The steering gears of a driverless sweeper run in grease in a case on its deck, and this part is the case's floor, which must hold the gears at their right distance. Measured from the kingpin's axis, a turned bearing housing 100 mm across rises through the deck, the servo's pinion stands 120 mm ahead, and six M6 threads in the deck lie 140 mm to each side, at 152 and 27 mm ahead and 102 mm behind; a folded 5 mm cover that carries the servo stands on top, with feet reaching 155 mm to each side. Steering peaks at 300 N m on a gear of 90 mm pitch radius, the lowest turning part beside the housing is 35 mm above the deck, and the yearly need is 150.

Thin-deck threads are never placed well enough to set a gear mesh, so the floor takes its position from the bearing housing. It is a 10 mm S235 plate, 294 × 310 mm, laser cut and then bored to 100 mm for the housing.

Two reamed 6 mm holes take dowels that locate the cover, and with it the servo. They lie on opposite sides, 305 mm apart, so that play in them turns the cover as little as possible. The 10 mm thickness gives each dowel a deep seat and still leaves 25 mm under the turning parts.

The six screw holes are 8 mm for M6, so the plate can float 1 mm to find the housing. Friction then holds the steering torque: six screws at 5 kN and a friction of 0.15, with levers that add up to 1.04 m, hold about 780 N m against 300.

CAD program (build123d, mm):

```python
"""Gear base. Floor of the steering's gear case; its bore and two dowels set the gears' centre distance.

x runs rearward from the sweeper's nose, and the kingpin's axis is at x = 452, y = 0; the deck's top is z = 0."""

from build123d import *

FRONT_X = 452
HEAD_D = 100
BRIDGE_X = (276, 570)
BRIDGE_SCREW_X = (300, 425, 554)
BRIDGE_SCREW_Y = 140
BASE_T = 10
CASE_HOLE = 8
DOWEL = (6, 14)
DOWELS = [(360, -BRIDGE_SCREW_Y), (480, BRIDGE_SCREW_Y)]
BRIDGE_TOE = BRIDGE_SCREW_Y + 15
BASE = (Align.CENTER, Align.CENTER, Align.MIN)
CUT = Mode.SUBTRACT
UP = (0, 0, 1)
SIDES = (-1, 1)


def outline(points, plane=Plane.XY):
    """A polygon; a third number rounds that corner."""
    with BuildSketch(plane) as shape:
        with BuildLine():
            Polyline(*[p[:2] for p in points], close=True)
        make_face()
        for p in points:
            if len(p) > 2 and p[2]:
                fillet(shape.vertices().sort_by_distance((p[0], p[1], 0))[0], p[2])
    return shape.sketch


def rounded(xs, ys, r, plane=Plane.XY):
    return outline([(xs[0], ys[0], r), (xs[1], ys[0], r), (xs[1], ys[1], r), (xs[0], ys[1], r)], plane)


def rods(d, spots, way, length, mode=Mode.ADD):
    with Locations(*[Plane(spot, z_dir=way) for spot in spots]):
        Cylinder(d / 2, length, align=BASE, mode=mode)


def holes(d, spots, way, depth):
    """Plain holes; none in this part is tapped."""
    rods(d, spots, way, depth, CUT)


def at_height(points, z):
    return [(x, y, z) for x, y in points]


def bridge_screws():
    return [(x, side * BRIDGE_SCREW_Y) for x in BRIDGE_SCREW_X for side in SIDES]


with BuildPart() as base:
    extrude(rounded(BRIDGE_X, (-BRIDGE_TOE, BRIDGE_TOE), 4), BASE_T, dir=UP)
    holes(HEAD_D, [(FRONT_X, 0, 0)], UP, BASE_T)
    holes(CASE_HOLE, at_height(bridge_screws(), 0), UP, BASE_T)
    holes(DOWEL[0], at_height(DOWELS, 0), UP, BASE_T)

result = base.part
```
